Floor that carries a digging arm, an electronics box and a mast on a small rover.

- Datum: rover's centre; x rearward, y to the right.
- Support: 20 wide side bars on y ±167; cross bars on x −295, −140 and 327.
- M5 screws into the chassis at x −100, 50 and 205; box posts at x −190 and 275; M4 brackets at x −221, 77 and 143; all on y ±167.
- Arm's foot: 126 round at x −273, y 0, with four M6 on an 80 square and two 4 mm dowels at y ±56.5. Tilting moment about 17 N m.
- Outrigger bar, laid across the plate's right side: M5 at x −268, y 122 and 150.
- Tray mounts: M4 at x −118 and 238, y ±93.
- Camera: M4 at x −278, y −128 and −108. Canvas cover: M4 at x −255 and −217, y ±103.
- Cables, 20 mm grommets: (0, −122), (−172, 0), (−172, 60), (−241, 0).
- Most of the underside is out of reach once fitted.
- 2 a year.

Nearly everything here is a hole in a known place, so the deck is one flat plate, cut by laser from aluminium 5052-H32, tapped and anodised. It measures 660 × 354 × 4 mm and ends flush with the outer faces of the side bars.

The arm's foot loads it most. When the arm tips forward, the foot, which overhangs the plate, pivots on the plate's front edge, 90 mm from the rear bolts: 17,000/90 = 189 N, or 94 N a bolt. The front bolts stand at x −313, so the plate runs on to −323 and leaves 5.6 mm beyond their holes.

Under most of the plate nobody can hold a nut later. The M6 and M5 threads are therefore clinch nuts, pressed in from below through 8.7 and 6.4 mm holes. The light camera and canvas screws get M4 threads in the 4 mm plate itself. Dowel holes are 4.2 mm, and four 20 mm holes take the grommets.

CAD program (CadQuery, mm):

```python
"""Deck."""

import cadquery as cq

SIDES = (-1, 1)
CLEAR = {2.5: 2.9, 3: 3.4, 4: 4.5, 5: 5.5, 6: 6.6, 8: 9}  # clearance holes
CLINCH = {4: (5.4, 7.9, 2), 5: (6.4, 8.7, 2), 6: (8.7, 11, 4)}  # hole, body, height of self-clinching nuts
RAIL_Y = 167
FEED = (0, -122)
GUSSET = {20: (28, 20, 3, 18, 4), 30: (35, 28, 4, 22, 5)}  # leg, width, wall, hole from the corner, screw
SMALL, LARGE = 20, 30
DECK_X, DECK_Y, DECK_T = (-323, 337), 177, 4
FRAME_Y = DECK_Y - SMALL / 2
DECK_SCREW_X = (-100, 50, 205)
POST_X = (-190, 275)
PANEL_T = 3
BOX_X = (POST_X[0] - SMALL / 2, POST_X[1] + SMALL / 2)
OUTRIGGER_X = -268
OUTRIGGER_SCREW_Y = (122, 150)
DECK_CAMERA_AT = (-320, -118, 314)
ARM_FEED, LAMP_FEED = (-172, 0), (-172, 60)  # cable ways through the deck
BUFFER_AT = [(x, y) for x in (-118, 238) for y in (-93, 93)]
MAST_X = 110
MAST_CLEAT_HOLE = 18
BASE_X = -273
PEDESTAL_BOLTS = 80
PEDESTAL_DOWEL_Y = 56.5
BASE_COVER_SCREW_X = (-255, -217)
BASE_COVER_SCREW_Y = 103

DECK_SCREWS = [(x, side * RAIL_Y) for side in SIDES for x in DECK_SCREW_X]
GROMMET_HOLE = 20
PEDESTAL_BOLT_XY = [(BASE_X + i * PEDESTAL_BOLTS / 2, k * PEDESTAL_BOLTS / 2) for i in SIDES for k in SIDES]
DECK_GUSSET_X = BOX_X[0] - PANEL_T
BASE_COVER_SCREWS = [(x, side * BASE_COVER_SCREW_Y) for x in BASE_COVER_SCREW_X for side in SIDES]
DECK_CAMERA_SCREWS = [(DECK_CAMERA_AT[0] + 42, DECK_CAMERA_AT[1] + side * 10) for side in SIDES]
MAST_FOOT_SCREWS = [(MAST_X + end * (LARGE / 2 + MAST_CLEAT_HOLE), side * FRAME_Y) for end in SIDES for side in SIDES]
BUS_HOLE = (BASE_X + 32, 0)
OUTRIGGER_SCREWS = [(OUTRIGGER_X, y) for y in OUTRIGGER_SCREW_Y]

deck = (
    cq.Workplane("XY", origin=(sum(DECK_X) / 2, 0, 0))
    .box(DECK_X[1] - DECK_X[0], 2 * DECK_Y, DECK_T, centered=(True, True, False))
    .edges("|Z")
    .fillet(2)
)

deck = (
    deck.faces(">Z")
    .workplane(origin=(0, 0, DECK_T))
    .pushPoints([(x, side * FRAME_Y) for x in POST_X for side in SIDES])
    .hole(CLEAR[5])
    .pushPoints(MAST_FOOT_SCREWS)
    .hole(CLEAR[4])
    .pushPoints(DECK_SCREWS)
    .hole(CLEAR[5])
    .pushPoints([(DECK_GUSSET_X - GUSSET[SMALL][3], side * FRAME_Y) for side in SIDES])
    .hole(CLEAR[4])
    .pushPoints(BUFFER_AT)
    .hole(CLEAR[4])
    .pushPoints(PEDESTAL_BOLT_XY)
    .hole(CLINCH[6][0])
    .pushPoints(OUTRIGGER_SCREWS)
    .hole(CLINCH[5][0])
    .pushPoints([(BASE_X, side * PEDESTAL_DOWEL_Y) for side in SIDES])
    .hole(4.2)
    .pushPoints(DECK_CAMERA_SCREWS + BASE_COVER_SCREWS)
    .hole(4)
    .pushPoints([FEED, ARM_FEED, LAMP_FEED, BUS_HOLE])
    .hole(GROMMET_HOLE)
)

result = deck
```
